- Outer shell of a push walker's rear leg, from shoulder joint to wheel; one shape must serve left and right.
- Datum: shoulder axis on the seam. Y toward the wheel, Z outward.
- Shoulder hub: 60 mm journal, end face at Z 3.5. Key slots at 0, 90, 180 and 270 degrees, 3.75 wide, out to R 26.5, 11 and 16 long in turn. Screw bosses at R 19.5, between the slots. Its stop notches must lie along the leg. Its 2.5 mm gate is at (8, 0) on the end face.
- Release button: 49.4 mm, top at Z 23, travel 6; its 6.8 mm stem passes inward.
- Walker's body ends at Z -21.
- Wheel: 90 x 37, centred at Y 254, Z 0, on a 6 mm pin that ends at Z 20.2; wheel hub ends at Z 10.
- Inner shell: 2.9 mm screws arrive at Z -6: (±19, 47), (0, 127), (±17, 186). Its room ends at Z -15.5 beside the drum and Z -11.5 along the shank. From Y 70 to 180 a tongue on its rim reaches Z 2, 1.3 to 2.4 mm in from the outside.
- Loads at the wheel: 56 N upward, 90 N sideways.
- Small fingers must not get in between leg and tyre: gaps under 5 mm.
- 100,000 a year.

The sideways 90 N acts 254 mm from the shoulder and sets the structure. A ladder of 1.4 mm ribs, three along and five across, runs from the hand toward the drum and reaches 11 mm or more past the seam, so it uses the depth of both shells.

The drum is 76 mm across. Its ribs bear on the hub's journal with 0.05 mm of play, four keys carry the turning load, and the screws only hold the hub in. Long and short keys let it seat only along the leg. The drum ends 0.5 mm from the body.

The outline is symmetrical about Y, so one mould makes both legs. PP suits the knocks, and the seam is the parting line because it is also the drum's widest line.

The wheel's pin presses into a blind boss, 0.1 mm tight. A lip round the hand's opening follows the tyre's tread and shoulder at 3.2 mm, and the hand's skin lies 2 mm off its flank. The button's well has a floor at Z 6, which ends its travel.

The part in FreeCAD (millimetres):

```python
"""Leg outer."""

import FreeCAD as App
import Part
from FreeCAD import Vector
from math import copysign, cos, hypot, radians, sin, tan

REACH = 254  # shoulder to either axle
WHEEL_R, WHEEL_HALF = 45, 18.5
LEG_X = 170
WALL = 2.5
DRAFT = 0.7
LEAST_DRAFT = 0.55
POST_R, PILOT_R, CLEAR_R = 3.25, 1.2, 1.65  # for 2.9 mm tapping screws
GATE_ROOM = 0.7
LIP, LIP_H = 1.15, 2  # step joint between shells
SHOULDER_R = 38
AXLE_R = 3
JOURNAL_R = 30
FLANGE_T = 4
HUB_X = 128.5
HUB_L = 45
HUB_SCREW_R, HUB_KEY_R, HUB_KEY_W = 19.5, 26.5, 3.6
HUB_GATE, HUB_GATE_D = (8, 0), 2.5  # on its end wall
HUB_KEYS = (11, 16, 11, 16)  # lengths: the hub seats only with its notches along the leg
DRUM_TOP, DRUM_LOW, DRUM_EDGE, DRUM_BLEND = 22, -20.5, 6, 3
BUTTON_R = 24.7
WEB_Z = HUB_X + HUB_L - LEG_X  # underside of the button's well
BULGE_Y, BULGE_R, BULGE_H, BULGE_BLEND = 30, 36, 18, 4
SHANK, SHANK_H = [(32, 40), (27.5, 81), (25.5, 122), (27, 163), (31, 204)], 14  # half width and Y
HAND, HAND_R, HAND_EDGE, HAND_BLEND = [(46, 186), (62, 305)], 40, 10, 7
HAND_OUT = 23
FINGERS = [(70, 238), (25, 262), (0, 294)]
MARKS, MARK_SIZE = (111, 142), (14, 26)
LEG_SCREWS, LEG_JOINT = [(19, 47), (-19, 47), (0, 127), (17, 186), (-17, 186)], 6
LEG_RIB, LEG_RIB_X, LEG_RIB_LOW, LEG_CROSS_RIBS = 1.4, 9.5, -11, (66, 92, 118, 146, 174)
DRUM_RIBS, HAND_WALL_Y, GUARD_GAP = (*range(0, 360, 30), 75, 105), REACH - WHEEL_R - 4, 3.2
PIN_OUT = HAND_OUT - WALL - 0.3
PIN_BOSS_R = 5.5
REAR_PIN_TIGHT = 0.1  # and its knurls stand 0.1 a side higher still
TYRE_EDGE = 6
WHEEL_HUB_END = 10
PIN_BOSS_Z = WHEEL_HUB_END + 0.4
ABOVE = Part.makeBox(200, 400, 60, Vector(-100, -60, 0))  # the space above the seam


def polar(r, angle, at=(0, 0)):
    return at[0] + r * cos(radians(angle)), at[1] + r * sin(radians(angle))


def lean(height, draft=DRAFT):
    return abs(height) * tan(radians(draft))


def pin(r, z0, z1, at=(0, 0), draft=DRAFT):
    """A round of radius r at z0, which narrows toward z1 (widens, with a negative draft)."""
    base, axis = Vector(*at, z0), Vector(0, 0, z1 - z0)
    if not draft:
        return Part.makeCylinder(r, abs(z1 - z0), base, axis)
    return Part.makeCone(r, r - lean(z1 - z0, draft), abs(z1 - z0), base, axis)


def bar(lx, ly, z0, z1, at=(0, 0), turn=0, draft=DRAFT):
    """A block of lx by ly at z0, drafted like a pin."""
    d, up = lean(z1 - z0, draft), 1 if z1 > z0 else -1
    x, y = lx / 2, ly / 2
    wedge = Part.makeWedge(-x, 0, -y, d - y, d - x, x, abs(z1 - z0), y, y - d, x - d)
    turns = App.Rotation(Vector(0, 0, 1), turn) * App.Rotation(Vector(1, 0, 0), 90 * up)
    wedge.Placement = App.Placement(Vector(*at, z0), turns)
    return wedge


def outline(points, rounds=(), by=0, z=0):
    """The wire of a counterclockwise polygon, set in by so much; rounds are (corner's number, radius)."""
    rounds = dict(rounds)
    points = [Vector(x, y, z) for x, y in points]
    corners = []
    for k, p in enumerate(points):
        u = (p - points[k - 1]).normalize()
        v = (points[(k + 1) % len(points)] - p).normalize()
        inward = Vector(-u.y, u.x, 0)
        half = u.cross(v).z / (1 + u.dot(v))  # tangent of half the turn
        tip = p + inward * by - u * (by * half)
        if k in rounds:
            r = copysign(rounds[k], half) - by  # negative in a hollow corner
            start, end = tip - u * (r * half), tip + v * (r * half)
            centre = start + inward * r
            middle = centre + (tip - centre).normalize() * abs(r)
            corners.append((start, middle, end))
        else:
            corners.append((tip, tip, tip))
    edges = []
    for k, (start, middle, end) in enumerate(corners):
        edges.append(Part.makeLine(corners[k - 1][2], start))
        if k in rounds:
            edges.append(Part.Arc(start, middle, end).toShape())
    return Part.Wire(edges)


def prism(points, rounds, z0, z1, draft, by=0):
    """The outline at z0, extruded to z1 with draft."""
    ends = [outline(points, rounds, by, z0), outline(points, rounds, by + lean(z1 - z0, draft), z1)]
    return Part.makeLoft(ends, True, True)


def turned(profile, rounds=()):
    """A profile of (r, z) corners revolved about Z; rounds are (corner's number, radius)."""
    face = Part.Face(outline(profile, rounds))
    face.rotate(Vector(0, 0, 0), Vector(1, 0, 0), 90)
    return face.revolve(Vector(0, 0, 0), Vector(0, 0, 1), 360)


def pillow(points, rounds, height, edge, wall=0, draft=2):
    """The outline raised with a rounded top edge; with a wall, the room inside it."""
    solid = prism(points, rounds, 0, height - wall, draft, wall)
    return solid.makeFillet(edge - wall, [e for e in solid.Edges if e.CenterOfMass.z > height - wall - 0.01])


def creases(part, top, where):
    """The edges between the seam and the top whose ends all lie where(x, y) holds."""
    return [e for e in part.Edges if 1 < e.CenterOfMass.z < top + 0.1 and all(where(v.X, v.Y) for v in e.Vertexes)]


def roof(shape, at):
    """The height of a solid over a point."""
    line = Part.makeLine(Vector(*at, -1), Vector(*at, 60))
    return max(v.Z for v in line.common(shape).Vertexes)


def post(at, z0, z1, r=POST_R):
    """A screw boss whose face is at z0 and whose root is toward z1."""
    return pin(r, z0, z1, at, -DRAFT)


def pilot(at, z0, z1, r=PILOT_R):
    """The hole in a boss, with a lead-in and draft."""
    hole = turned([(0, -0.01), (r + 0.4, -0.01), (r, 0.5), (r - lean(z1 - z0, LEAST_DRAFT), z1 - z0), (0, z1 - z0)])
    return hole.translated(Vector(*at, z0))


def squircle(angle, n):
    """A point on a rounded square: n = 2 is a circle."""
    c, s = cos(radians(angle)), sin(radians(angle))
    r = (abs(c) ** n + abs(s) ** n) ** (-1 / n)
    return r * c, r * s


def loop(points):
    curve = Part.BSplineCurve()
    curve.interpolate(Points=points, PeriodicFlag=True, Parameters=[float(k) for k in range(len(points) + 1)])
    return Part.Wire([curve.toShape()])


def step_joint(plan, wall):
    """The rebate in a shell's rim for the other's tongue. plan(by, z0, z1) is the rim set in by so much."""
    return plan(LIP, -1, LIP_H + 0.2).cut(plan(wall + 0.5, -2, LIP_H + 1))


def leg_skin(hand_h, wall):
    """Bulge, shank and hand of half a leg."""
    hand = [HAND[0], HAND[1], (-HAND[1][0], HAND[1][1]), (-HAND[0][0], HAND[0][1])]
    hand_rounds = [(0, HAND_R), (1, HAND_R / 2), (2, HAND_R / 2), (3, HAND_R)]
    r, h = BULGE_R - wall, BULGE_H - wall
    bulge = turned([(0, 0), (r, 0), (r - lean(h, 3), h), (0, h)], [(2, 10 - wall)]).translated(Vector(0, BULGE_Y, 0))
    spots = [squircle(a, 4) for a in range(-90, 270, 10)]
    loops = [loop([Vector(c * (x - wall), y, s * (SHANK_H - wall)) for c, s in spots]) for x, y in SHANK]
    shank = Part.makeLoft(loops, True, False, False, 8).common(ABOVE)
    skin = bulge.fuse([shank, pillow(hand, hand_rounds, hand_h, HAND_EDGE, wall, 4)]).removeSplitter()
    # the shank meets the bulge in its first stretch, and the hand in its last
    for blend, start, end in ((BULGE_BLEND, SHANK[0][1], SHANK[1][1]), (HAND_BLEND, SHANK[-2][1], SHANK[-1][1])):
        skin = skin.makeFillet(blend + wall, creases(skin, SHANK_H - wall, lambda x, y: start < y < end))
    return skin


def drum_skin():
    r = SHOULDER_R
    return turned([(0, DRUM_LOW), (r - lean(DRUM_LOW), DRUM_LOW), (r, 0), (r - lean(DRUM_TOP, 1.5), DRUM_TOP), (0, DRUM_TOP)], [(3, DRUM_EDGE)])


def finger_cut():
    """What is open beyond the hand's single pointed finger."""
    points = [*[(-x, y) for x, y in FINGERS[:-1]], *FINGERS[::-1], (FINGERS[0][0], 320), (-FINGERS[0][0], 320)]
    return prism(points, [(k, 20) for k, (x, y) in enumerate(points) if abs(x) < 30], 40, -3, 1)


def finger_guard():
    """A lip round the hand's opening follows the tyre's tread and shoulder, and keeps the gap under 5 mm; the skin covers the flank"""
    r, h = WHEEL_R + GUARD_GAP, WHEEL_HALF + GUARD_GAP
    tyre = turned([(0, -5), (r + lean(5, 2.5), -5), (r - lean(h, 2.5), h), (0, h)], [(2, TYRE_EDGE + GUARD_GAP)])
    return finger_cut().translated(Vector(0, -WALL, 0)).cut(tyre.translated(Vector(0, REACH, 0)))


HUB_SCREWS = [polar(HUB_SCREW_R, 45 + 90 * k) for k in range(4)]


def leg_lip():
    def plan(by, z0, z1):
        right = [Vector(x - by, y, z0) for x, y in SHANK]
        left = [Vector(by - x, y, z0) for x, y in reversed(SHANK)]
        edges = []
        for points, following in ((right, left), (left, right)):
            curve = Part.BSplineCurve()
            curve.interpolate(points)
            edges += [curve.toShape(), Part.makeLine(points[-1], following[0])]
        return Part.Face(Part.Wire(edges)).extrude(Vector(0, 0, z1 - z0))

    return step_joint(plan, WALL).common(bar(80, 110, -5, 5, (0, 125), draft=0))


def leg_marks():
    """Two shallow diamonds on the shank."""
    w, length = MARK_SIZE
    points = [(0, -length / 2), (w / 2, 0), (0, length / 2), (-w / 2, 0)]
    mark = prism(points, [(k, 2) for k in range(4)], SHANK_H + 0.5, SHANK_H - 0.5, 30)
    return [mark.translated(Vector(0, y, 0)) for y in MARKS]


def pin_boss(end):
    """Blind boss for the rear pin, and its tight hole with a lead-in"""
    z, r = PIN_BOSS_Z, AXLE_R - REAR_PIN_TIGHT / 2
    hole = turned([(0, z - 0.1), (r + 0.6, z - 0.1), (r, z + 0.5), (r, end + 0.3), (0, end + 0.3)])
    return post((0, REACH), z, 40, PIN_BOSS_R), hole.translated(Vector(0, REACH, 0))


def hand_wall():
    """A wall across the hand, ahead of the wheel, roots the cheek"""
    return bar(120, LEG_RIB, 0, 30, (0, HAND_WALL_Y), draft=-LEAST_DRAFT)


def leg_ladder():
    """Ribs of the outer shell, as deep as both shells, carry side loads from the hand into the drum"""
    ends = ((-LEG_RIB_X, HAND_WALL_Y - 0.3), (0, LEG_CROSS_RIBS[2]), (LEG_RIB_X, HAND_WALL_Y - 0.3))
    low, bulge_end = WALL + 0.5 - BULGE_H, BULGE_Y + BULGE_R - 6
    ribs = [bar(LEG_RIB, end - BULGE_Y, low, 30, (x, (end + BULGE_Y) / 2), draft=-LEAST_DRAFT) for x, end in ends]
    ribs += [bar(2 * LEG_RIB_X, LEG_RIB, low, 30, (0, y), draft=-LEAST_DRAFT) for y in LEG_CROSS_RIBS]
    # they fill the bulge's depth at the drum, and the shank's beyond
    below = [(SHOULDER_R, low - 1), (REACH, low - 1), (REACH, LEG_RIB_LOW), (bulge_end, LEG_RIB_LOW), (SHOULDER_R + 2, low)]
    profile = Part.makePolygon([Vector(-20, y, z) for y, z in below + below[:1]])
    return ribs[0].fuse(ribs[1:]).removeSplitter().cut(Part.Face(profile).extrude(Vector(40, 0, 0)))


def hub_keys(z0, z1, play=0):
    return [bar(length + play, HUB_KEY_W + play, z0, z1, polar(HUB_KEY_R - length / 2, 90 * k), 90 * k) for k, length in enumerate(HUB_KEYS)]


inside, r, floor = leg_skin(HAND_OUT, WALL), SHOULDER_R - 2.1, WEB_Z + WALL
boss, pin_hole = pin_boss(PIN_OUT)
ladder = leg_ladder()

room = inside.cut([post((0, 0), 0, 40, SHOULDER_R), boss, finger_guard(), *(post(at, -LEG_JOINT, 30) for at in LEG_SCREWS)])
room = room.cut([ladder, hand_wall()])

# they bear on the hub's journal
journal = pin(JOURNAL_R + 0.05, HUB_X + FLANGE_T - LEG_X, WEB_Z + 1, draft=LEAST_DRAFT)
drum_ribs = [bar(12, LEG_RIB, DRUM_LOW + 1, 30, polar(32, a), a, -LEAST_DRAFT).cut(journal) for a in DRUM_RIBS]

drum_room = turned([(0, DRUM_LOW), (r, DRUM_LOW), (r - lean(40, 1), DRUM_TOP - WALL), (0, DRUM_TOP - WALL)], [(2, 3)])
drum_room = drum_room.cut([pin(BUTTON_R + 2.8, WEB_Z, 30, draft=-DRAFT), *drum_ribs, *hub_keys(WEB_Z, WEB_Z - 2.3)])

p = leg_skin(HAND_OUT, 0).fuse(drum_skin()).removeSplitter()
p = p.makeFillet(DRUM_BLEND, creases(p, BULGE_H, lambda x, y: y > 10 and hypot(x, y) < SHOULDER_R + 0.1))
p = p.fuse([ladder.cut(ABOVE), *(post(at, -LEG_JOINT, 0) for at in LEG_SCREWS)]).removeSplitter()
p = p.cut([room, drum_room])
p = p.cut([finger_cut(), pin_hole, *leg_marks(), *(pilot(at, -LEG_JOINT, roof(inside, at)) for at in LEG_SCREWS)])
p = p.cut(pin(BUTTON_R + 0.35, floor, 30, draft=-1))
p = p.cut([pin(4, 0, 10, draft=0), *(pin(CLEAR_R, 0, 10, at, 0) for at in HUB_SCREWS)])
p = p.cut(pin(HUB_GATE[0] + HUB_GATE_D / 2 + GATE_ROOM, WEB_Z - 0.1, WEB_Z + GATE_ROOM))  # clears the hub's gate either way round
p = p.cut(leg_lip())

result = p.removeSplitter()
Part.show(result)
```
